Seven signal pins, 0.5 mm thick, need a housing on a servo motor that guides the cable's plug and stops it when it is turned round, before it touches a pin. Counted from the seat, the pins run from 3.1 mm below to 6.4 mm above, in rows of four and three, 2 mm apart, at 1.6 mm in each row; the plug's nose is 4.6 × 7.0 mm with rounded corners, one of them bevelled by 1.5 mm. The housing is bonded into a pocket of 7.7 × 9.3 mm, 1.8 mm deep, over a window of 4.6 × 7.6 mm, and has to keep wash-down out with the plug on; 60,000 a year are wanted.

I mould the housing over its pins, which fixes their spacing and closes the way along them in one step. PBT with 30% glass holds its size and insulates, and V0 suits an electrical part.

The foot is 7.4 × 9 mm, so the pocket leaves 0.15 mm all round for adhesive, and it rests on the rim of the window. The floor is 2 mm thick and grips each pin over that length. The shroud rises to 7.3 mm, 0.9 mm above the pins' tips.

That height makes the key work. One corner of the cavity is filled by 1.3 mm right up to the rim. The plug's bevelled corner passes it, but a plug turned round lands on the rim with a corner that has no bevel and stops 0.9 mm short of the pins. The cavity is 4.8 × 7.2 mm at its mouth and narrows by 0.5° a side, which still frees so short a core and leaves 4.71 × 7.11 mm at the floor, 5.3 mm down. That is 0.05 mm a side round the nose, enough for cavity and nose each to be 0.05 mm out in width. A draft of 1° a side would leave only 4.615 × 7.015 mm there, less than 0.01 mm a side, which the scatter of moulding uses up, so some plugs would wedge before they reach the floor.

CAD program (build123d, mm):

```python
"""Encoder socket. One corner is filled up to the rim: a plug that is turned round stops there, short of the pins."""

import functools
import math
from build123d import *

DRAFT = 0.5  # of the cavity; 1 would leave the plug's nose no play at the floor
SIGNAL_SIZE = (7.4, 9)
SIGNAL_TOP = 31.2
SIGNAL_WALL = (1.3, 0.9)
SIGNAL_R = 0.6
SIGNAL_KEY = 1.3
SIGNAL_SEAT = 23.9
SIGNAL_FLOOR = 2
SIGNAL_PIN_D, SIGNAL_PIN_ROWS, SIGNAL_PIN_PITCH, SIGNAL_PIN_END, SIGNAL_PIN_LENGTH = 0.5, 2, 1.6, 20.8, 9.5
SIGNAL_PIN_AT = [((-1) ** i * SIGNAL_PIN_ROWS / 2, (3 - i) * SIGNAL_PIN_PITCH / 2) for i in range(7)]
UP = (Align.CENTER, Align.CENTER, Align.MIN)


def polygon(corners, plane=Plane.XY):
    """A closed outline; a third number at a corner is its radius."""
    with BuildSketch(plane) as sketch:
        Polygon(*[c[:2] for c in corners], align=None)
        for radius in sorted({c[2] for c in corners if len(c) > 2}):
            fillet([v for v in sketch.vertices() if any(c[2:] == (radius,) and math.dist(c[:2], (v.X, v.Y)) < 1e-4 for c in corners)], radius)
    return sketch.sketch


def rounded(plane, width, height, radius):
    with BuildSketch(plane) as sketch:
        RectangleRounded(width, height, radius)
    return sketch.sketch


SIGNAL_PIN_PLACES = [Location((x, -z, SIGNAL_PIN_END - SIGNAL_SEAT)) for x, z in SIGNAL_PIN_AT]


@functools.cache
def make_signal_pin():
    with BuildPart() as part:
        Cylinder(SIGNAL_PIN_D / 2, SIGNAL_PIN_LENGTH, align=UP)
        chamfer(part.edges().sort_by(Axis.Z)[-1], 0.15)
    return part.part


height = SIGNAL_TOP - SIGNAL_SEAT
x, y = SIGNAL_SIZE[0] / 2 - SIGNAL_WALL[0], SIGNAL_SIZE[1] / 2 - SIGNAL_WALL[1]
with BuildPart() as part:
    extrude(rounded(Plane.XY, *SIGNAL_SIZE, SIGNAL_R), height, taper=0.5)
    mouth = Plane((0, 0, height), x_dir=(1, 0, 0), z_dir=(0, 0, -1))
    cavity = [(x, -y, 0.4), (x, y, 0.4), (SIGNAL_KEY - x, y, 0.4), (-x, y - SIGNAL_KEY, 0.4), (-x, -y, 0.4)]
    extrude(polygon(cavity, mouth), height - SIGNAL_FLOOR, taper=DRAFT, mode=Mode.SUBTRACT)
    with Locations(*SIGNAL_PIN_PLACES):
        add(make_signal_pin(), mode=Mode.SUBTRACT)

result = part.part
```
